- Case of an electric gripper: it holds motor, screw bearings and circuit board, and carries the finger head.
- Datum: the robot's tool flange, sizes outward. The fingers open along x; angles run from x, anticlockwise as seen from the fingers.
- Coupling: a spigot of 63.96 mm from 10 to 18 mm, with four radial M3 threads at 14 mm, on the x and y axes.
- Board 63 mm across, on 2 mm spacers under a face at 26 mm, three M3 on a 57 mm circle. A notch 12 mm wide in its edge, midway between two of the screws, clears the cable inlet.
- Cable inlet: M10 × 0.75, radial, at 24 mm and 295°, with a nut face 14 mm across.
- Stator 50 × 14 mm, glued, from 31 to 45 mm. Its windings reach 49 mm.
- Two bearings 10 × 26 × 8 mm, from 50.5 and from 61 mm. The screw pulls outward on the first with up to 920 N, and pushes back on the second.
- Finger head: seat at 76 mm, recess 30 mm wide and 3.5 mm deep, four M4 on a 32 × 24 mm rectangle, its long side along x.
- Steam, daily wiping. 500 a year.

All the fits lie on one axis, so the body is turned from 6061, then drilled and anodised.

The outside follows what is inside in three steps: 70 mm round the board, 61 mm round the motor and 50 mm round the bearings. That leaves walls of 3, 5.5 and 12 mm, and the thick neck has the metal for the M4 threads.

The 920 N decide the bearing seats. A land 2.4 mm thick stands between two bores of 26.02 mm. The first bearing pushes on it from below, the second from above. In shear it sees 920 / (π × 26 × 2.4) = 4.7 MPa.

From the flange side the stator slides into 50.05 mm, with 0.05 mm for glue, up to a shoulder at 45 mm. The board screws to the step at 26 mm, where the bore widens to 64 mm for the coupling. At the far end a boss of 29.92 mm, 3 mm high, centres the finger head on the screw.

The body's seats on coupling and head are metal on metal, and the four radial screw holes go through the wall, so without sealant steam and wiping water would reach the board. At assembly a bead of neutral-cure silicone therefore goes round the foot of the coupling's spigot, where the bore's 0.5 mm chamfer takes it, round the foot of the boss, and under the heads of the radial screws and the flange of the inlet. The first bead lies behind the closed seat, where no blade reaches it. So whoever takes the body off its coupling draws the four radial screws, twists the body until the bead tears, cleans off the old silicone, and lays a new bead there and under the four screw heads. The coupling is open right through to the tool flange, where it too sits metal on metal, and water could come in from behind. So its designer is asked for a bead in that joint as well, round the flange's 63 mm rim.

The model, in CadQuery:

```python
"""Gripper body. WRIST lists the sizes of the wrist's motor, which the gripper shares, and the bore beside its stator."""

import cadquery as cq

PLAY = 0.08
BOND = 0.05
LEAD_IN = 0.5
SNUG = 0.02
END_PLAY = 0.1  # beside a snap ring or collar
PITCH = {3: 0.5, 4: 0.7, 10: 0.75}
CLEARANCE = {3: 3.4}
FLAT_HEIGHT = {3: 1.65}
SINK = 0.1
WRIST = dict(motor_d=50, stack=14, coil=4, deck_bore=48.6)
SPOT_D = 14
SPOT_DEPTH = 0.8
M8_TAIL = 8
COUPLING_T = 10
COUPLING_SPIGOT = 64
COUPLING_TOP = 18
BODY_D, BODY_STEP, WAIST_D, WAIST_TOP, NECK_D, NECK_Z, BODY_TOP = 70, 38, 61, 55, 50, 61, 76  # three steps: round the board, the motor and the bearings
BODY_SOCKET_Z = 24
BODY_SOCKET_ANGLE = 295
BODY_DECK, BODY_BOSS, BOSS_H, STACK_Z, COIL_GAP = 26, 30, 3, 31, 1.5
STACK_TOP = STACK_Z + WRIST["stack"]  # the gripper has the wrists' frameless servo motor, with its leads toward the arm
GRIPPER_BOARD_PCD = 57
GRIPPER_BOARD_ANGLES = (30, 150, 270)
INLET_NOTCH = 90
SPINDLE_BEARING = (26, 8)
BEARING_LANDS = (13, 22)
BEARING_GAP = 2.5
REAR_BEARING = STACK_TOP + WRIST["coil"] + COIL_GAP
FRONT_BEARING = REAR_BEARING + SPINDLE_BEARING[1] + BEARING_GAP
HEAD_SCREWS = (32, 24)


def outline(corners):
    """A closed sketch. A corner's third number is a radius or, if negative, a chamfer."""
    points = [c[:2] for c in corners]
    sketch = cq.Sketch().polygon(points + points[:1])
    for x, y, size in (c for c in corners if len(c) == 3):
        sketch.reset().vertices(cq.selectors.NearestToPointSelector((x, y, 0)))
        if size > 0:
            sketch.fillet(size)
        else:
            sketch.chamfer(-size)
    return sketch.reset()


def turn(angle):
    return cq.Location((0, 0, 0), (0, 0, 1), angle)


def radial(r, angle, z):
    return turn(angle) * cq.Location((r, 0, z), (0, 1, 0), 90)


def cutter(side, r, depth):
    """What drill, tap and countersink take out, below the hole's place."""
    points = [(0, side[0][1]), *side, (r, 0.6 * r - depth), (0, -depth)]
    return cq.Workplane("XZ").polyline(points).close().revolve(360, (0, 0, 0), (0, 1, 0)).val()


def tapped(m, length, above=0.15):
    r = round(m - PITCH[m], 2) / 2
    depth = round(length + 2 * PITCH[m] + 0.3 * m, 1)
    return cutter([(m / 2, above), (m / 2, -length), (r, -length)], r, depth)


def sunk(m, depth, above=0.15):
    r = CLEARANCE[m] / 2
    countersink = round(m + 2 * (FLAT_HEIGHT[m] + SINK), 1)
    return cutter([(countersink / 2 + above, above), (r, r - countersink / 2)], r, depth)


BODY_SOCKET = radial(BODY_D / 2 - SPOT_DEPTH, BODY_SOCKET_ANGLE, BODY_SOCKET_Z)
GRIPPER_DECK = turn(BODY_SOCKET_ANGLE + INLET_NOTCH) * cq.Location((0, 0, BODY_DECK), (1, 0, 0), 180)


def gripper_body_outline():
    """Its boss centres the head. Inside are the seats of both bearings with a land between them, the stator's seat, and the deck of the board.
    The bore's chamfer at the coupling also takes a bead of silicone."""
    bore, boss, bearing, land = COUPLING_SPIGOT / 2, (BODY_BOSS - PLAY) / 2, (SPINDLE_BEARING[0] + SNUG) / 2, BEARING_LANDS[1] / 2
    seat, room = (WRIST["motor_d"] + BOND) / 2, WRIST["deck_bore"] / 2
    top, roof, floor = BODY_TOP + BOSS_H, FRONT_BEARING - BEARING_GAP, FRONT_BEARING - END_PLAY
    return [
        (bore, COUPLING_T, -LEAD_IN),
        (BODY_D / 2, COUPLING_T, -0.3),
        (BODY_D / 2, BODY_STEP, 2.5),
        (WAIST_D / 2, BODY_STEP, 1),
        (WAIST_D / 2, WAIST_TOP, 3),
        (NECK_D / 2, NECK_Z, 3),
        (NECK_D / 2, BODY_TOP, -0.3),
        (boss, BODY_TOP),
        (boss, top, -LEAD_IN),
        (bearing, top, -LEAD_IN),
        (bearing, floor),
        (land, floor),
        (land, roof),
        (bearing, roof),
        (bearing, REAR_BEARING, -LEAD_IN),
        (room, REAR_BEARING),
        (room, STACK_TOP),
        (seat, STACK_TOP),
        (seat, BODY_DECK, -LEAD_IN),
        (bore, BODY_DECK),
    ]


def gripper_body_face_holes():
    x, y = HEAD_SCREWS
    tool = tapped(4, 8.5)
    return [tool.moved(cq.Location((a * x / 2, b * y / 2, BODY_TOP))) for a, b in ((1, 1), (-1, 1), (-1, -1), (1, -1))]


def gripper_deck_holes():
    tool = tapped(3, 5.5)
    return [tool.moved(GRIPPER_DECK * turn(a) * cq.Location((GRIPPER_BOARD_PCD / 2, 0, 0))) for a in GRIPPER_BOARD_ANGLES]


def gripper_body_holes():
    screw = sunk(3, 5)
    screws = [screw.moved(radial(BODY_D / 2, a, (COUPLING_T + COUPLING_TOP) / 2)) for a in (0, 90, 180, 270)]
    return screws + [tapped(10, M8_TAIL + 1.5).moved(BODY_SOCKET)]


body = cq.Workplane("XZ").placeSketch(outline(gripper_body_outline())).revolve(360, (0, 0, 0), (0, 1, 0))
body = body.cut(cq.Workplane(cq.Plane(BODY_SOCKET)).circle(SPOT_D / 2).extrude(2))
for hole in gripper_body_face_holes() + gripper_deck_holes() + gripper_body_holes():
    body = body.cut(cq.Workplane(obj=hole))

result = body
```
